Four fingers stand side by side on a robot hand's base plate at a pitch of 20 mm, and each needs a root that carries its first hinge. From the hinge axis, with z toward the fingertip and y toward the palm, the plate's seat lies at y = −7 mm in a slot 14.1 mm wide, with two M3 screws coming up at x = ±3.7 mm, z = −18 mm; the finger's tongue is 6.6 mm wide and turns on a 3 mm pin, its shoulder lies 7.5 mm past the pin, and it may bend back only about 6.5°. A 0.6 mm tendon in a 1.58 mm ceramic tube pulls with up to 120 N and enters the finger at y = 5.2 mm, z = 7.5 mm, a 1.2 mm return cord runs at y = −5.2 mm, and the shell's opening ends at y = 12.2 mm. We build 6,000 a year.

The root joint should close first, so the tendon needs a long lever here. I raise the block on the palm side to 11.8 mm, just under the shell, and bring the tendon out at y = 10 mm. With the finger straight its lever is then 7.2 mm, and 120 N gives 0.87 N m.

The side view is the same across the full 14 mm width, so the part is milled as a profile from 6061-T6 bar, then slotted and drilled. A 7 mm slot takes the tongue with 0.2 mm on each side and leaves two 3.5 mm cheeks. Their holes are 2.98 mm and hold the pin tight, so it turns only in the finger.

The cheeks are round toward the palm, where the finger folds, and square on the back. That square heel meets the finger's shoulder and is the stop, with no extra part.

The foot drops into the plate's slot, which keeps the finger straight while two M3 screws hold it down. Between their threads the cord's hole keeps 1.4 mm of metal on each side.

The model, in build123d:

```python
"""Knuckle."""

import math
from build123d import *

TAP_DRILL = {2: 1.6, 2.5: 2.05, 3: 2.5, 4: 3.3, 6: 5, 8: 6.8}
PITCH = {2: 0.4, 2.5: 0.45, 3: 0.5, 4: 0.7, 6: 1, 8: 1.25}
ENGAGED = {"column": 18, "plate": 5, "tool": 7, "tool board": 5, "frame": 6.5}  # how far screws go into blind threads
TIGHT = 0.02
LINK_W = 14
LINK_SLOT = 7
LINK_NECK = 7.5
LINK_DRAFT = 2
FORK_END = 7.2
FINGER_PIN = 3
KNUCKLE_TENDON_Y = 10
TENDON_Y = 5.2
TENDON_HOLE = 1.6
KNUCKLE_L = 22
KNUCKLE_TOP = 11.8
KNUCKLE_SCREW_X = 3.7
KNUCKLE_SCREW_Z = -18
SEAT_Y = -LINK_W / 2
DOWN = (Align.CENTER, Align.CENTER, Align.MAX)


def tan(angle):
    return math.tan(math.radians(angle))


def palm_plane(y):
    """A plane in the hand that looks out of its back, with the hand's X and Z as its own X and Y."""
    return Plane.XZ.offset(-y)


def tapped_depth(m, engaged):
    """Depth of a blind thread whose screw goes in so far."""
    return engaged + 1.5 * PITCH[m]


def tapped_hole(m, engaged):
    """A blind thread under each current location, with the tap drill's run-on below it."""
    Cylinder(m / 2, tapped_depth(m, engaged), align=DOWN, mode=Mode.SUBTRACT)
    Cylinder(TAP_DRILL[m] / 2, tapped_depth(m, engaged) + 1.6 * PITCH[m], align=DOWN, mode=Mode.SUBTRACT)


def fork_side(start, pin):
    """A fork's cheek: round on the palm's side; on the back a square heel stops the next bone."""
    half, end = LINK_W / 2, pin + FORK_END
    with BuildSketch(mode=Mode.PRIVATE) as view:
        Polygon((-half, start), (half, start), (half, end), (0, end), (-half, end - half * tan(LINK_DRAFT)), align=None)
        fillet(view.vertices().sort_by_distance((half, end, 0))[0], half - 0.1)
    return view.sketch


def pin_hole(z, d):
    with Locations((0, 0, z)):
        Cylinder(d / 2, LINK_W + 2, rotation=(0, 90, 0), mode=Mode.SUBTRACT)


def cord_holes(places):
    with Locations(*places):
        Hole(TENDON_HOLE / 2)


PIN_HOLDS = FINGER_PIN - TIGHT
CORD_AT = (0, -TENDON_Y)
KNUCKLE_WAYS = (CORD_AT, (0, KNUCKLE_TENDON_Y))


def knuckle_side():
    """It rises on the palm's side, to give the tendon its longest lever."""
    with BuildSketch(mode=Mode.PRIVATE) as view:
        add(fork_side(-KNUCKLE_L, 0))
        with Locations((0, -KNUCKLE_L)):
            Rectangle(KNUCKLE_TOP, KNUCKLE_L - LINK_NECK, align=(Align.MIN, Align.MIN))
        fillet(view.vertices().sort_by_distance((LINK_W / 2, -LINK_NECK, 0))[0], 2.6)
        fillet(view.vertices().group_by(Axis.X)[-1], 0.8)
    return view.sketch


def fork_post(side_view, ways):
    with BuildPart(mode=Mode.PRIVATE) as piece:
        extrude(Plane.YZ * side_view, amount=LINK_W / 2, both=True)
        Box(LINK_SLOT, 2 * LINK_W, 2 * LINK_NECK, mode=Mode.SUBTRACT)
        pin_hole(0, PIN_HOLDS)
        cord_holes(ways)
    return piece.part


with BuildPart() as piece:
    add(fork_post(knuckle_side(), KNUCKLE_WAYS))
    with Locations(palm_plane(SEAT_Y)), Locations((-KNUCKLE_SCREW_X, KNUCKLE_SCREW_Z), (KNUCKLE_SCREW_X, KNUCKLE_SCREW_Z)):
        tapped_hole(3, ENGAGED["frame"])

result = piece.part
```
